Used foil collects in a chamber at the inhaler's left side, and patients want to see when it is full. This door closes the chamber.

From the base's centre, with x to the right and y up, it turns on two round journals at (−18.5, 2.3). They are 2 mm in diameter and stand 1.05 mm out of the housing's flanks, which lie 11.5 mm in front of and behind the mid-plane. Each is bevelled on its left, where the door clicks on: it rises from 0.25 mm at that edge to its full height at the middle. The housing's outer surface is 13 mm out, and its left side is an arc of 59 mm radius round (23.4, 37.5); the door continues both. Its opening ends at y 38.

On the rear flank a cone, 0.9 mm high and 2.5 mm across at its base, stands at (−25.65, 24) to hold the door shut. A finger dish in the front face lies at (−21.2, 22).

The strip inside is 15 mm wide. The door swings 90 degrees, is opened about once a day for a month, and must snap on without tools. Volume: 2,000,000 yearly.

Clear PC shows the foil and is tough enough to snap over the journals. The door is a curved trough with walls of about 1.2 mm, drawn off its back, with slides for the flanks.

Its bores are 2.16 mm, for free turning. The flanks start 11.8 mm from the mid-plane, so they overlap the journals by 0.75 mm and must spread by that much once, at assembly. The lower corner is rounded about the pivot to swing past the housing.

To hold the door shut, a slit 2.1 mm wide in the rear flank takes the cone. It also frees a tab beside it, from y 14.5 to 26, that rides over the cone. With the flank's draft the tab is 1.29 mm thick and its inner face lies 11.71 mm from the mid-plane, so it lifts 0.69 mm at 9.5 mm from its root, a strain of 1.5 × 1.29 × 0.69 / 9.5² = 1.5 %. Without the slit the whole flank would have to bend.

A nib 5.5 mm long stands 0.9 mm proud of the front face at the finger dish.

The model, in CadQuery:

```python
"""Side door."""

from math import hypot, radians, sqrt, tan
import cadquery as cq

play = 0.16
draft = 0.6
lean = tan(radians(draft))
half, step = 13, 11.5  # half thickness; the same where cap and door lap over
left_c, left_r, left_corner = (23.4, 37.5), 59, 3
lug_x = -32.3
door_t, door_top, door_foot, door_waist, nib_at, nib_angle = 1.2, 38, -16.3, (-20.2, 21), (-21.2, 21), 113
door_pivot = (-18.5, 2.3)
stub_d = 2
tab_x = -24.6
tab_root = 14.5
tab_top = 26
slit_w = 2.1


def barrel(inset=0):
    """The outer form that shells, lever and door share, or that form less a wall."""
    r, h = left_r - inset, half - inset
    # centre of the corner's rounding, and where it meets the crown
    corner_z = half - left_corner
    corner_x = sqrt((left_r - left_corner) ** 2 - corner_z**2)
    k = r / hypot(corner_x, corner_z)
    return (
        cq.Workplane("XZ", origin=(*left_c, 0))
        .moveTo(0, -h)
        .lineTo(corner_x, -h)
        .tangentArcPoint((k * corner_x, -k * corner_z), relative=False)
        .threePointArc((r, 0), (k * corner_x, k * corner_z))
        .tangentArcPoint((corner_x, h), relative=False)
        .lineTo(0, h)
        .close()
        .revolve(360, (0, 0), (0, 1))
    )


def between_flanks(at, z, angle):
    """The space between two flanks: z to each side at this point, narrowing toward the angle for draft."""
    return (
        cq.Workplane("XZ")
        .polyline([(x, side * (z - x * lean)) for x, side in ((-70, -1), (70, -1), (70, 1), (-70, 1))])
        .close()
        .extrude(90, both=True)
        .rotate((0, 0, 0), (0, 0, 1), angle)
        .translate((*at, 0))
    )


inside_door = between_flanks((door_foot, 0), half - door_t, 180)


def door_zone(grow=0):
    """Where the shells are recessed for the door's flanks."""
    shape = (
        cq.Workplane("XY")
        .moveTo(door_foot, -3)
        .threePointArc(door_waist, (lug_x + 0.3, door_top))
        .lineTo(-45, door_top)
        .lineTo(-45, -3)
        .close()
    )
    return shape.offset2D(grow, "intersection") if grow else shape


pivot = cq.Workplane("XY", origin=(*door_pivot, 0))

piece = (
    door_zone(-0.2)
    .extrude(half + 1, both=True)
    .cut(cq.Workplane("XY", origin=(-30, -5, 0)).box(40, 10, 4 * half))
    # the corner that swings past the shell is round
    .cut(pivot.center(2.5, -2.5).box(5, 5, 4 * half))
    .union(pivot.circle(door_foot - door_pivot[0] - 0.15).extrude(half + 1, both=True))
    .cut(pivot.circle((stub_d + play) / 2).extrude(half + 2, both=True))
    .intersect(barrel())
    .cut(barrel(door_t - 0.05).intersect(inside_door))
)

# finger nib
nib = (
    cq.Workplane("XY", origin=(*nib_at, half - 0.2))
    .slot2D(5.5, 1.4, nib_angle)
    .extrude(1.1, taper=15)
)
piece = piece.union(nib)

# a slit in the rear flank frees a springy tab and takes the detent
slit = (
    cq.Workplane("XY", origin=(tab_x - slit_w, tab_root, -step - 2))
    .box(slit_w, tab_top + 1 - tab_root, 2, centered=False)
    .edges("|Z and <Y")
    .fillet(0.9)
    .union(cq.Workplane("XY", origin=(tab_x - slit_w, tab_top, -step - 2)).box(6, 1, 2, centered=False))
)
piece = piece.cut(slit)

result = piece
```
